A small servo motor drives a gear wheel in a case on a robot's elbow. This piece closes the case and holds the motor at the right distance from the wheel. Datum: the wheel's axis on the case's face; x points to the motor. Millimetres.

- Case face: corners at (58.5, ±32), (49, ±45), (−5, ±45) and (−28.5, ±16). Its wheel chamber is 50 across.
- M5 screws pass through to the elbow at (2, ±38) and (42, ±38).
- 6 mm locating pins stand at (22, ±38).
- Motor: axis at (28.4, 0), flange 60 square, spigot 50 × 5, four M4 screws on a 70 circle at 45°, reaching 5.5 past the flange.
- The gear mesh has only 0.06 of play.
- Peak motor torque 5.1 N m, tooth force 1.1 kN.
- Grease inside; 1,000 a year.

The M5 holes have 0.5 of clearance, eight times the play in the mesh. So the screws only clamp, and the two pins locate. The motor's 50 bore, the reamed pin holes and the M4 threads are all machined in one set-up, which keeps their distances true.

The outline, the screw holes and a 46 pilot for the bore are first cut from 6061 plate. The outline follows the case, with its corners rounded to 2.

The plate is 6 thick. That takes the whole 5 mm spigot without touching the gears, and gives the M4 screws 5.5 of thread, over one and a third diameters. The motor's flange covers the bore, and the plate itself covers the rest of the wheel chamber, but for two M4 holes at (3.7, ±24.7), which break through at the chamber's rim. So the M4 screws go in with thread lock, and flange sealant under the plate and under the motor keeps the grease in. The M5 heads stand beside the motor with nearly 4 mm to spare, so the motor can be changed while the case stays bolted to the elbow.

The part in build123d (millimetres):

```python
"""J4 motor plate."""

import math
from typing import NamedTuple
from build123d import *

SPUR_MODULE = 0.8
PINION_TEETH = 12
WHEEL_TEETH = 59
SPUR_CENTRES = SPUR_MODULE * (WHEEL_TEETH + PINION_TEETH) / 2


class Motor(NamedTuple):
    size: float  # across the flange and the flats
    length: float  # from the flange to the face of the encoder's plate
    spigot: float
    spigot_length: float
    circle: float
    screw: int
    flange: float
    shaft: float
    reach: float
    bearing: tuple
    rear_bearing: tuple
    cap: float


WRIST_MOTOR = Motor(60, 124, 50, 5, 70, 4, 6.5, 14, 15, (15, 35, 11), (10, 22, 6), 11)
GEAR_PLATE = 6  # closes a spur gear chamber and carries its motor
WAYS = {"+X": (1, 0, 0), "-X": (-1, 0, 0), "+Y": (0, 1, 0), "-Y": (0, -1, 0), "+Z": (0, 0, 1), "-Z": (0, 0, -1)}
HERE = Location()
UP, DOWN = (Align.CENTER, Align.CENTER, Align.MIN), (Align.CENTER, Align.CENTER, Align.MAX)


def toward(at, way, x=None):
    """The place at a point with its z along way."""
    return Plane(at, WAYS[x or ("+Y" if way[1] == "X" else "+X")], WAYS[way]).location


def polar(radius, angle):
    return radius * math.cos(math.radians(angle)), radius * math.sin(math.radians(angle))


PITCH = {3: 0.5, 4: 0.7, 5: 0.8, 6: 1, 8: 1.25, 10: 1.5, 12: 1.75, 16: 2, 20: 2.5}
CLEAR = {3: 3.4, 4: 4.5, 5: 5.5, 6: 6.6, 8: 9, 10: 11, 12: 13.5, 16: 18, 20: 22}
LEAD_IN, POINT = 0.5, math.tan(math.radians(20))


class Holes(NamedTuple):
    """Like holes, drilled from the side that way points to."""
    way: str
    at: list  # their mouths
    d: float
    depth: float
    kind: str = "through"  # or "blind", "tapped", "tapped through", "reamed", "bored"
    seat: tuple = ()  # spot face or counterbore above the mouth: diameter, height
    frame: Location = HERE

    def drill(self):
        """Diameter and full-diameter depth of the drilled hole."""
        if self.kind.startswith("tapped"):
            return self.d - PITCH[self.d], self.depth + 3 * PITCH[self.d] * (self.kind == "tapped")
        if self.kind == "bored":
            return math.ceil(self.d - 1), self.depth
        return (round(self.d - 0.3, 1), self.depth + 1) if self.kind == "reamed" else (self.d, self.depth)

    def places(self, lift=0):
        return [self.frame * toward(at, self.way) * Pos(0, 0, lift) for at in self.at]


class Pocket(NamedTuple):
    """A milled face, pocket or bore that is open toward way."""
    way: str
    at: tuple  # middle of its floor
    size: object  # diameter, or length, width and corner radius
    rise: float
    fit: bool = False  # a seat, with a lead-in at its mouth; H7 where its size is whole
    frame: Location = HERE
    island: float = 0

    def places(self):
        return [self.frame * toward(self.at, self.way)]


def machine(*features):
    """Cuts holes and pockets from the part that is being built."""
    tools = []
    for cut in features:
        with BuildPart() as tool:
            if isinstance(cut, Holes):
                d, depth = cut.drill()
                Cylinder(cut.d / 2, cut.depth, align=DOWN)
                if depth > cut.depth or cut.kind == "blind":
                    turned([(0, 0), (d / 2, 0), (d / 2, -depth), (0, -depth - POINT * d / 2)])
                if cut.seat:
                    Cylinder(cut.seat[0] / 2, cut.seat[1], align=UP)
            else:
                with BuildSketch():
                    RectangleRounded(*cut.size) if isinstance(cut.size, tuple) else Circle(cut.size / 2)
                    if cut.island:
                        Circle(cut.island / 2, mode=Mode.SUBTRACT)
                extrude(amount=cut.rise)
                if cut.fit:
                    with Locations((0, 0, cut.rise)):
                        Cone(cut.size / 2, cut.size / 2 + LEAD_IN, LEAD_IN, align=DOWN)
        tools += [place * tool.part for place in cut.places()]
    add(tools, mode=Mode.SUBTRACT)


def circle(centre, way, radius, count, start=0):
    """Points on a bolt circle; count may be a list of angles."""
    angles = [start + 360 * k / count for k in range(count)] if isinstance(count, int) else count
    return [tuple((toward(centre, way) * Pos(*polar(radius, a))).position) for a in angles]


def broken(points):
    """A polygon whose corners with a third number are chamfered by it; a negative one is passed on as a radius."""
    out = []
    for k, p in enumerate(points):
        near = [points[k - 1], points[(k + 1) % len(points)]] if len(p) == 3 and p[2] > 0 else []
        out += [tuple(p[i] + (q[i] - p[i]) * p[2] / math.dist(p[:2], q[:2]) for i in (0, 1)) for q in near] or [(*p[:2], *map(abs, p[2:]))]
    return out


def outline(points):
    """A polygon whose corners with a third number are rounded by it."""
    area = sum(p[0] * q[1] - q[0] * p[1] for p, q in zip(points, points[1:] + points[:1]))
    with BuildSketch() as sketch:
        Polygon(*[p[:2] for p in points[::1 if area > 0 else -1]], align=None)
        for p in points:
            if len(p) == 3:
                fillet(sketch.vertices().sort_by_distance(p[:2])[0], p[2])
    return sketch.sketch


def turned(profile, place=HERE, mode=Mode.ADD):
    """Revolves a section (radius, height, chamfer) about the z of place."""
    revolve(place * Plane.XZ.location * outline(broken(profile)), Axis(place), mode=mode)


J4_CASE_SCREWS = [(side * 38, y) for side in (-1, 1) for y in (-42, -2)]


def motor_taps(at, depth, kind="tapped through"):
    return Holes("+Z", circle(at, "+Z", WRIST_MOTOR.circle / 2, 4, 45), 4, depth, kind)


J4_CASE_DOWELS = [(22, -38), (22, 38)]
J4_CASE_SECTION = [(x, side * y) for side in (1, -1) for x, y in [(58.5, 32), (49, 45), (-5, 45), (-28.5, 16)][::side]]
J4_CASE_BOLTS = [(-y, x) for x, y in J4_CASE_SCREWS]


def motor_seat_cuts(motor, dowels):
    return [Pocket("+Z", (*motor, -0.5), WRIST_MOTOR.spigot, GEAR_PLATE + 0.5, fit=True), motor_taps((*motor, GEAR_PLATE), GEAR_PLATE), Holes("+Z", [(*at, GEAR_PLATE) for at in dowels], 6, GEAR_PLATE + 0.5, "reamed")]


J4_PLATE_CUTS = motor_seat_cuts((SPUR_CENTRES, 0), J4_CASE_DOWELS)


def j4_plate_blank():
    return pierced(outline([(*at, 2) for at in J4_CASE_SECTION]), GEAR_PLATE, (CLEAR[5], J4_CASE_BOLTS), (WRIST_MOTOR.spigot - 4, [(SPUR_CENTRES, 0)]))


def pierced(shape, thick, *holes):
    """A flat piece; holes are (diameter, points)."""
    with BuildPart() as plate:
        with BuildSketch():
            add(shape)
            for d, points in holes:
                with Locations(*points):
                    Circle(d / 2, mode=Mode.SUBTRACT)
        extrude(amount=thick)
    return plate.part


with BuildPart() as plate:
    add(j4_plate_blank())
    machine(*J4_PLATE_CUTS)

result = plate.part
```
